A chip conveyor's two roller chains drag scrapers up a trough. Where the floor turns up by 30°, a taut chain lifts. This part holds it down, one on each side wall.
- Datum: the trough's tail end (y), its underside (z) and the wall's inner face.
- The chain's pitch line runs level at z 17.0, round a 120 mm radius centred at y 268.3, z 137.0, then up at 30°.
- Rollers are 15.88 mm in diameter and run 7 to 14 mm from the wall. They need 0.4 mm of play, and enter from either end.
- The chain drifts 1.5 mm sideways. Lugs on the inside of its loop then come within 13 mm of the wall.
- With 1200 N in one chain, 2 × 1200 × sin 15° = 620 N presses on the part.
- Overflow slots in one wall, z 41 to 65 and up to y 302, stay open.
- Coolant and steel chips all round.
- 600 a year.

The chain needs a curved track above its rollers and nothing more, so I bend a 12 × 6 mm flat bar of S355 and weld its edge to the wall. The face over the rollers has a radius of 120 − 7.94 − 0.4 = 111.7 mm.

Rollers arrive from both ends, so each straight leg leaves the chain's path at 6°. The gap opens to about 8 mm at the tail end and 12 mm at the other, and no roller meets a bar end. The tail end's top stays at z 39, just under the overflow slots.

The width is set by the lugs. At 12 mm the bar stops about 1 mm short of them when the chain drifts to the wall; a 15 mm bar would be struck. When the chain drifts away, 3.7 mm of each roller still bears.

Spread over the 58 mm of bend, the load gives 620 × 10/(58 × 6²/6) = 18 N/mm² at the wall.

The model, in CadQuery:

```python
"""Carry hold down.

Y runs from the trough's tail end and Z from its underside, but X from the middle of the bar's width:
the wall's inner face is at X = 6, or at X = -6 for the other wall.
"""

from math import cos, radians, sin, tan
import cadquery as cq

WALL = 3
FLOOR_BEND_Y, FLOOR_ANGLE = 305, 30
ROLLER = 15.88
RAIL = 6
INNER_RAIL = 12  # the bar's width from the wall; the chain's lugs pass beside it
CARRY_HOLD = (115, 155)
HOLD_FLARE = 6
RIDE = ROLLER / 2 + 0.1
HOLD = ROLLER / 2 + 0.4
LOW_RUN = WALL + RAIL + RIDE
BEND_R = 120


def step(point, heading, length):
    return (point[0] + length * cos(radians(heading)), point[1] + length * sin(radians(heading)))


def mitre(angle):
    """How far a corner of that angle shifts along its legs for each millimetre of offset."""
    return tan(radians(angle / 2))


LOW_BEND = (FLOOR_BEND_Y - LOW_RUN * mitre(FLOOR_ANGLE), LOW_RUN)


def rail(near, far, width):
    """Flat bar, rolled to the track and welded on edge to a wall in the welding fixture."""
    return (
        cq.Workplane("YZ")
        .moveTo(*near[0])
        .lineTo(*near[1])
        .threePointArc(near[2], near[3])
        .lineTo(*near[4])
        .lineTo(*far[4])
        .lineTo(*far[3])
        .threePointArc(far[2], far[1])
        .lineTo(*far[0])
        .close()
        .extrude(width / 2, both=True)
    )


def round_bend(bend, angle, before, after, flare, gap):
    """A line through a lower bend, whose legs leave the track's curve by the flare.

    It runs gap to the left of the track: start, arc's start, middle and end, end.
    """
    centre = step(bend, angle / 2 + 90, BEND_R / cos(radians(angle / 2)))
    arc = [step(centre, way - 90, BEND_R - gap) for way in (-flare, angle / 2, angle + flare)]
    tangent = BEND_R * mitre(angle + 2 * flare)
    return [step(arc[0], 180 - flare, before - tangent), *arc, step(arc[2], angle + flare, after - tangent)]


near, far = (round_bend(LOW_BEND, FLOOR_ANGLE, *CARRY_HOLD, HOLD_FLARE, gap) for gap in (HOLD, HOLD + RAIL))

result = rail(near, far, INNER_RAIL)
```
